In a toggle gripper, a hardened roller of 16 mm diameter and 8 mm width presses down on this track with 2.03 kN when the jaw is shut, then rolls 11.2 mm to the rear. Take the shut contact line as datum. The roller's centre is 8 mm above the track, and the floor of the aluminium head is 11 mm below that centre, between walls 19.8 mm apart. An 11.6 mm wide opening runs along the middle of the floor to 15.9 mm behind the datum. Grooves 3.1 mm high widen the space to 23.6 mm, from 9.4 mm behind the datum to the head's rear face at 23.9 mm, where a plate closes it. Ahead, a fixed part reaches to 4.4 mm from the datum. The track goes in from the rear after the head is closed. Grit and oil get in; 500 a year.

The roller's line contact settles the material. With 7.4 mm of bearing width the peak pressure is 0.418 × √(2,030 × 210,000/(7.4 × 8)), about 1.1 GPa, so the track is O1 tool steel hardened to 60 HRC. It is a flat outline, so I cut it by laser and grind both faces to 3 mm.

It has to bridge the 11.6 mm opening. Counting only the 6.2 mm of strip centred under the roller, the bending stress is about 430 MPa, which hardened O1 carries easily.

The front part is 19.2 mm wide and ends 3.1 mm ahead of the contact line, 1.3 mm short of the fixed part. Behind, two ears widen it to 23 mm. They slide along the grooves, stop the strip at their front ends and keep it from lifting. The rear edge stays 0.3 mm inside the head, so the closing plate doesn't clamp on it.

The model, in OpenSCAD:

```openscad
// Wear strip. The roller's track; it slides into the closed head from behind, its ears in the grooves.
//
// x runs to the rear from the head's front face, and z up from the head's floor: the shut contact line is at x = 20.6, z = 3.

$fn = 96;

LEAD_IN = 0.5;
HEAD_L = 44.5;
SIDE_PLAY = 0.3;  // beside each cut or welded plate
STRIP_T = 3;
STRIP_W = 23;
STRIP_X = 17.5;
STRIP_EAR_X = 30;
PLATE_T = 3;
LEVER_T = 6;
HOOK_GAP = LEVER_T + 2 * SIDE_PLAY;
HOOK_W = HOOK_GAP + 2 * PLATE_T;
SIDE_GAP = HOOK_W + 2 * SIDE_PLAY;
SLOT_W = SIDE_GAP + 2 * (PLATE_T + SIDE_PLAY);

nose = SLOT_W / 2 - SIDE_PLAY;
ear = STRIP_W / 2;
nose_r = 1.5;
ear_r = 1;
overlap = 1;  // of the nose into the eared part

// A pair of round corners, at y = +-y.
module corners(x, y, r) {
    for (s = [-1, 1])
        translate([x, s * (y - r)]) circle(r);
}

linear_extrude(STRIP_T) {
    // nose
    hull() {
        corners(STRIP_X + nose_r, nose, nose_r);
        translate([STRIP_EAR_X, -nose]) square([overlap, 2 * nose]);
    }

    // ears
    hull() {
        corners(STRIP_EAR_X + ear_r, ear, ear_r);
        corners(HEAD_L - SIDE_PLAY - LEAD_IN, ear, LEAD_IN);
    }
}
```
